- This gear drives the output wheel of a micro servo. It turns at about 300 rpm on a fixed 1.2 mm steel pin and sees 55 mN m when the servo stalls.
- Datum: the hub it rests on, 2.4 across, at height 0. That gear's web lies at -0.1, with three gate scars at radius 2.0. The motor shaft ends at -0.1, 5.1 from the pin.
- Both mates share one axis, 6.5 away.
- Driving pinion: 7 teeth, module 0.4, 22.5°, shift +0.4, tip 3.84, clear teeth from -0.15 to 1.95. Ratio 25:7, backlash 0.04.
- Output wheel: 21 teeth, module 0.45, 25°, shift +0.07, tip 10.48, from 2.05 to 5.55, already thinned. Ratio 21:7.
- The cover's boss stops upward travel at 5.8. The case wall is 5.5 from the pin.
- Greased; 200,000 a year.

Of the 55 mN m at stall I allow 9% for friction, so the pinion end passes about 31 N to the output wheel. Spread over 3.5 mm of face at module 0.45 that is 20 MPa, and about 49 at the root with the tooth form counted. Acetal yields at 65, so it holds, and damp nylon would not. I mould it in acetal, unfilled.

The wheel is 1.7 mm thick with 25 teeth. At 10.7 mm across it passes the wall by 0.15 mm. The seven-tooth pinion rises above it over the output wheel's whole face. A collar 0.1 mm high at its foot ties the teeth together and stays 0.15 mm below that wheel.

A ring 0.4 mm deep is cored under the web. It thins the thick wheel and makes room for gate scars: those of the gear below, and this gear's own three at 2.8 mm radius, outside them.

The 1.24 mm bore has 0.04 mm of play. Hubs at both ends set the height to 5.65 mm, with 0.15 mm of end float under the boss.

The model, in FreeCAD:

```python
"""Third gear. Origin under the wheel. Its hub rests on that of the first gear."""

import math
import FreeCAD as App
import Part
from FreeCAD import Vector

bottom_h = 3.6
middle_h = 9.4
lower_seam = bottom_h
upper_seam = lower_seam + middle_h
inside_r = 0.3
deck_t = 0.9
play = 0.15  # room round what must not rub or bottom
bore_lead_in = 0.1
fit = 0.05  # by which the collar reaches past the pinion's tips, on the radius
running_fit = 0.04
deck_z = upper_seam - deck_t  # underside of the gear deck, over the motor
pin_d = 1.2
backlash = 0.04  # of each mesh, taken off its wheel
# Teeth: count, module, pressure_angle, shift, tip_d, form_d
wheel_3 = (25, 0.4, 22.5, -0.14, 10.7, 9.34)
pinion_3 = (7, 0.45, 25, 0.4, 4.3, 2.72)
face_1, face_2, face_3, output_face = 0.6, 0.9, 1.7, 3.5
hub_d, pinion_hub_d, hub_h = 2.4, 2.1, 0.1  # moulded thrust hubs; the gates lie behind them, in the webs
third_core_r, third_core_depth = (1.4, 3.4), 0.4  # room for the gate scars of the first and third gears
wheel_gap = 0.25
wheel_2_z = deck_z + play
wheel_1_z = wheel_2_z + face_2 + wheel_gap
wheel_3_z = wheel_1_z + face_1 + 2 * hub_h
output_z = wheel_3_z + face_3 + wheel_gap
pinion_3_top = output_z + output_face + hub_h


def polar(r, angle):
    return Vector(r * math.cos(math.radians(angle)), r * math.sin(math.radians(angle)), 0)


def tip_r(teeth):
    return teeth[4] / 2


def gear_outline(teeth, toward, z=0):
    """Involute teeth with fully rounded roots. A wheel has a tooth toward its mate, a pinion a gap."""
    count, module, pressure_angle, shift, _, form_d = teeth
    is_pinion = teeth == pinion_3
    pressure, step = math.radians(pressure_angle), 360 / count
    base, foot, tip = module * count / 2 * math.cos(pressure), form_d / 2, tip_r(teeth)
    start = max(base, foot)
    thickness = module * (math.pi / 2 + 2 * shift * math.tan(pressure)) - (0 if is_pinion else backlash)

    def roll(r):
        return math.acos(min(base / r, 1))

    def half(r):
        return math.degrees(thickness / (module * count) + math.tan(pressure) - pressure - math.tan(roll(r)) + roll(r))

    gap = math.radians(step / 2 - half(foot))
    root = foot * (math.cos(gap) - math.sin(gap) * math.tan(math.pi / 4 - (gap + roll(foot)) / 2))
    radii = [start + (tip - start) * k for k in (0, 0.15, 0.4, 0.7, 1)]
    edges = []
    for n in range(count):
        a = toward + step * (n + 0.5 * is_pinion)
        for side in (-1, 1):
            flank = Part.BSplineCurve()
            flank.interpolate([polar(r, a + side * half(r)) for r in radii])
            edges.append(flank.toShape())
            if start > foot:
                foot_point = polar(foot, a + side * half(start))
                edges.append(Part.LineSegment(foot_point, polar(start, a + side * half(start))).toShape())
        edges.append(Part.Arc(polar(tip, a - half(tip)), polar(tip, a), polar(tip, a + half(tip))).toShape())
        edges.append(Part.Arc(polar(foot, a + half(start)), polar(root, a + step / 2),
                              polar(foot, a + step - half(start))).toShape())
    outline = Part.Face(Part.Wire(Part.sortEdges(edges)[0]))
    return outline.translated(Vector(0, 0, z))


def bore(d, bottom, top):
    """A gear's bore, with its lead-in at the bottom."""
    hole = Part.makeCylinder(d / 2, top - bottom, Vector(0, 0, bottom))
    lead_in = Part.makeCone(d / 2 + bore_lead_in, d / 2, bore_lead_in, Vector(0, 0, bottom))
    return hole.fuse(lead_in).removeSplitter()


def coring(radii, depth):
    """The ring that is cored from under a thick wheel, between hub and rim."""
    ring = Part.makeCylinder(radii[1], depth).cut(Part.makeCylinder(radii[0], depth))
    return ring.makeFillet(inside_r, [e for e in ring.Edges if abs(e.CenterOfMass.z - depth) < 1e-6])


top = pinion_3_top - wheel_3_z
gear = gear_outline(wheel_3, 0).extrude(Vector(0, 0, face_3))
gear = gear.multiFuse([
    gear_outline(pinion_3, 0, face_3).extrude(Vector(0, 0, top - hub_h - face_3)),
    Part.makeCylinder(tip_r(pinion_3) + fit, face_3 + hub_h),  # a collar that ties the feet of the teeth
    Part.makeCylinder(hub_d / 2, hub_h, Vector(0, 0, -hub_h)),
    Part.makeCylinder(pinion_hub_d / 2, top),
]).removeSplitter()
gear = gear.cut(bore(pin_d + running_fit, -hub_h, top))
gear = gear.cut(coring(third_core_r, third_core_depth))

result = gear.removeSplitter()
Part.show(result)
```
